- Two bars hang a plug-in box on a busway's rear lip; one also locks the switch. Yearly need: 6,000.
- Datum: the lip's edge, box home; heights from the case's top face.
- Lip: top 4.5 mm up, edge facing forward. Pulling the bar 5 mm forward frees it; off the busway it springs 2.5 mm back.
- Rail: rear face 10.8 mm in front. Its foot lies 2 mm thick on the case top; each bar passes through a slot in it, 6 mm wide, whose round front end starts 10.7 mm in front.
- Case top: 1.5 mm thick, slot 5 mm wide from 10.3 mm in front to 7.2 mm behind.
- Driving slider: 3 mm thick, 140.8 to 150.3 mm in front, top 1.9 mm down.
- Switch sector: 3 mm thick, 163.5 to 166.5 mm in front, shaft 60 mm down. Its 46 mm radius rim may pass only from 0.8 mm behind home to 0.5 mm ahead. Its 52 mm stop arms strike the bar's sides with 4.5 N m.
- Housings: 10 mm down.
- Guides: two 2 mm plates, 5.3 to 7.3 mm and 152.3 to 154.3 mm in front. Their slots, 4.6 mm wide and open at the top, have floors 9.5 mm down and hold the bar sideways.
- Load: 200 N on one hook.

Hook, drive notch and switch gate must keep their distances, so I make them one flat profile, laser-cut from 4 mm S355 and zinc plated. Both places take the same piece; one gate stays idle.

- **Shank:** rail and lip are 10.8 mm apart and 5 mm goes to travel. A 4.5 mm shank leaves 1 mm and 0.3 mm of clearance. The foot's slot is tighter: at the shank's corners its round end lies 7.7 + √(3² − 2²) = 9.94 mm in front, and the pulled shank reaches 9.8 mm, so only 0.14 mm is left. With side play they can touch and end the pull up to 0.2 mm early; the barb still clears the lip by 0.6 mm.
- **Barb:** it overlaps the lip by 4.2 mm and clears it by 0.8 mm when pulled. Its sloping top lets the lip push it aside.
- **Stress:** the load acts 4.65 mm from the shank's middle: 200 × 4.65 / 13.5 + 200 / 18 = 80 MPa.
- **Tail:** it reaches 8.5 mm behind the slot, so the bar bears on the case at both ends of the slot.
- **Gate:** 3 + 0.8 + 0.5 = 4.3 mm wide. It ends at 47 mm from the shaft, so the stop arms strike solid metal above it.

The model, in CadQuery:

```python
"""Hook bar. x runs rearward from the case's middle, y up from its bottom, z across the bar.

The case's top face is at y = 108 and the lip's edge at x = 79.8. The bar is drawn sprung back, 2.5 mm behind home.
"""

import cadquery as cq

DEPTH = 206
HEIGHT = 108
SHEET = 1.5
END = DEPTH / 2
CEILING = HEIGHT - SHEET
PITCH, COPPER = 29, 2
POLES = [(k - 1.5) * PITCH + COPPER / 2 for k in range(4)]
RAIL_Y = 65
RAIL_T = 4
SEATED, LATCH_TRAVEL = 2.5, 7.5  # how far forward the bar stands at home, and pulled free; off the busway it springs back to 0
CATCH = 4.2
BAR_T = 4
BAR_Z = (98.5, CEILING - 0.5)
BAR_NOTCH = (-68, -58.5)
SHANK_Y, SHANK_W, BARB_Z = RAIL_Y + RAIL_T + LATCH_TRAVEL + 1, 4.5, (HEIGHT + 4.5, HEIGHT + 13.5)
BARB_TIP = SHANK_Y + SHANK_W + CATCH + 0.3
SLIDER_Z = CEILING - 0.4
SHAFT_Z = 48
SLEEVE_GAP = 5.2
DOG_L = 12
CAM_T = 3
PIN = 3
DRIVE_PIN_Y = POLES[0] - PITCH + SLEEVE_GAP / 2 - DOG_L - PIN / 2 - 0.3
SECTOR_Y = DRIVE_PIN_Y - 1
SECTOR_R = 46
GATE_R = 40
GATE_GAPS = (0.8, 0.5)


def rect(x0, y0, x1, y1):
    return [(x0, y0), (x1, y0), (x1, y1), (x0, y1)]


def pad(points, z0, z1, r=0):
    """A boss or pocket with this outline and corner radius."""
    solid = cq.Workplane("XY", origin=(0, 0, z0)).polyline(points).close().extrude(z1 - z0)
    return solid.edges("|Z").fillet(r) if r else solid


(low, top), teeth, back = BAR_Z, SHAFT_Z + GATE_R, SHANK_Y + SHANK_W
gate = (SECTOR_Y + SEATED - CAM_T - GATE_GAPS[0], SECTOR_Y + SEATED + GATE_GAPS[1])

result = (
    pad([(gate[0] - 5, top), (gate[0] - 5, teeth), (gate[1] + 5, teeth), (gate[1] + 5, low), (END - 5, low), (END - 5, top), (back, top), (back, BARB_Z[0]),
         (BARB_TIP, BARB_Z[0]), (BARB_TIP, BARB_Z[0] + 0.8), (back - SEATED, BARB_Z[1]), (SHANK_Y, BARB_Z[1]), (SHANK_Y, top)], 0, BAR_T, r=0.3)
    .cut(pad(rect(gate[0], teeth - 1, gate[1], SHAFT_Z + SECTOR_R + 1), 0, BAR_T, r=0.8))
    .cut(pad(rect(BAR_NOTCH[0] - 0.15, SLIDER_Z - CAM_T - 0.2, BAR_NOTCH[1] + 0.15, top), 0, BAR_T))
)
```
